- One flank of a hollow robot forearm; 100 a year.
- Datum: the elbow pivot. The wrist pivot is 1,500 mm ahead and the rear pivot 300 mm behind, on one line.
- At each pivot a steel hub, 100 mm across, passes through the flank and is fixed to it for good.
- The flank's outer face lies 75 mm from the forearm's mid-plane. The forks at elbow and rear pivot begin at 90 mm.
- Strips along the top and bottom join it to the opposite flank.
- The wrist end carries 1.8 kN downward in motion; the rear pivot holds the arm against it. Each flank takes half.
- People handle the arm in service, so outer edges must not be sharp.

Bending grows from nothing at the wrist to 1.8 kN x 1.5 m = 2.7 kN m at the elbow, then falls off to the rear pivot. The outline follows that. It is 140 mm deep at the wrist pivot and 153 mm at the rear pivot, and rises in a hump to 265 mm near the elbow. The lower edge stays straight.

S355 plate, 5 mm thick, is laser cut to this shape. At the elbow hole the plate alone would see roughly 57 MPa from its half of the load; the strips and the welded hub lower that. So 5 mm is enough, and it welds easily.

The hub holes are 100.4 mm, so the hubs slide through and can be lined up before welding. The outer edge is rounded to 4 mm all the way round, which removes the sharp corner and helps the paint to hold.

The model, in FreeCAD:

```python
"""Forearm side."""

import math
import FreeCAD as App
import Part
from FreeCAD import Vector


def sin(degrees):
    return math.sin(math.radians(degrees))


def cos(degrees):
    return math.cos(math.radians(degrees))


FOREARM, TAIL = 1500, 300  # elbow to wrist pivot, elbow to rear pivot
HUB_D = 100
ARM_T = 5
ARM_ROUND = 4
ARM_TIP, ARM_HUMP, ARM_TAIL = (-FOREARM, 0, 70), (50, -55, 250), (TAIL, 0, 70)  # centres and radii of the outline


def tangent(a, b):
    """The outward normal, in degrees, of the straight from one circle (x, y, r) of an outline to the next."""
    dx, dy = b[0] - a[0], b[1] - a[1]
    return math.degrees(math.atan2(dy, dx) - math.acos((a[2] - b[2]) / math.hypot(dx, dy)))


def on_circle(circle, angle):
    return Vector(circle[0] + circle[2] * cos(angle), circle[1] + circle[2] * sin(angle), 0)


def wrap(*circles):
    """The face that a band wraps anticlockwise round circles (x, y, r); r is 0 at a sharp corner, negative in a hollow."""
    normals, edges = [tangent(a, b) for a, b in zip(circles, circles[1:] + circles[:1])], []
    for k, circle in enumerate(circles):
        a, b = normals[k - 1], normals[k]
        turn = (b - a) % 360 if circle[2] > 0 else -((a - b) % 360)
        if circle[2]:
            edges.append(Part.Arc(*(on_circle(circle, a + turn * f) for f in (0, 0.5, 1))).toShape())
        edges.append(Part.LineSegment(on_circle(circle, b), on_circle(circles[(k + 1) % len(circles)], b)).toShape())
    return Part.Face(Part.Wire(edges))


outer = ARM_T

p = wrap(ARM_TIP, ARM_TAIL, ARM_HUMP).extrude(Vector(0, 0, ARM_T))
for x in (-FOREARM, 0, TAIL):
    p = p.cut(Part.makeCylinder(HUB_D / 2 + 0.2, ARM_T + 2, Vector(x, 0, -1)))

# the outline's edges on the outer face; the holes' edges are full circles with one vertex
rim = [e for e in p.Edges if e.BoundBox.ZMin > outer - 0.1 and len(e.Vertexes) == 2]
result = p.makeFillet(ARM_ROUND, rim)
Part.show(result)
```
